Between a robot's hip drive and the leg that it turns sits a thin ball bearing, 25 × 32 × 4 mm, whose inner ring is 27 mm across outside; this piece links that ring to the drive's horn above. From the ring's upper face, the horn's face lies 1.4 mm lower and the drive's case 1.3 mm higher; the horn is 22 mm in diameter, with M2 threads on a 16 mm circle, and a shim of 0.3 to 0.6 mm goes under it. An arm from below clamps the ring's lower face and is centred by a 7.9 mm pin. The drive stalls at 3.4 N m. Eight a year.

Everything here is round and must run true, so the hub is turned from 6061, with spigot and lip in one chucking.

- The spigot is 25.01 mm, a light press in the ring. It ends 0.1 mm short of the ring's lower face, so the arm clamps the ring and not the hub.
- The lip is 27 mm across and 1 mm thick. It bears on the inner ring alone and stays 0.3 mm under the drive's case.
- A bore of 22.1 mm, 2.9 mm deep, centres the horn. The 2 mm floor carries the shim, which takes up the height error, so that the drive's shaft is neither pushed nor pulled.
- The centre hole is 8 mm, for the arm's pin.

Four 2.2 mm holes let the screws pass from the arm into the horn. At stall each sees 3.4 N m / 8 mm / 4 = 106 N, if the clamped faces carry nothing.

CAD program (build123d, mm):

```python
"""Yaw hub. Pressed into the yaw bearing from above, down to its lip; it pilots on the horn. z = 0 is the spigot's lower end; the ring's upper face lies at z = 3.9."""

import math
from build123d import *

M2_CLEAR = 2.2
EDGE_BREAK = 0.3  # chamfers
HORN_D = 22
HORN_R = 8
CENTRE_HOLE = 8
YAW_BORE = 25
YAW_W = 4
YAW_INNER_LAND = 27
HUB_SPIGOT_D, HUB_PILOT_D = YAW_BORE + 0.01, HORN_D + 0.1
HUB_SHORT, HUB_LIP, HUB_FLOOR = 0.1, 1, 2  # the hub ends short of the inner ring, for the arm to clamp that
HUB_H = YAW_W - HUB_SHORT + HUB_LIP
FROM_BASE = (Align.CENTER, Align.CENTER, Align.MIN)
FROM_TOP = (Align.CENTER, Align.CENTER, Align.MAX)


def on_horn(*angles):
    return [(HORN_R * math.cos(math.radians(a)), HORN_R * math.sin(math.radians(a))) for a in angles]


FULL_HORN = on_horn(45, 135, 225, 315)

with BuildPart() as hub:
    Cylinder(HUB_SPIGOT_D / 2, HUB_H, align=FROM_BASE)
    Hole(CENTRE_HOLE / 2)
    chamfer(hub.edges().filter_by(GeomType.CIRCLE).group_by(Axis.Z)[0], EDGE_BREAK)
    with Locations((0, 0, HUB_H)):
        Cylinder(YAW_INNER_LAND / 2, HUB_LIP, align=FROM_TOP)
        Cylinder(HUB_PILOT_D / 2, HUB_H - HUB_FLOOR, align=FROM_TOP, mode=Mode.SUBTRACT)
    chamfer(hub.edges().group_by(Axis.Z)[-1].sort_by(SortBy.RADIUS)[0], EDGE_BREAK)
    with Locations(*FULL_HORN):
        Hole(M2_CLEAR / 2)

result = hub.part
```
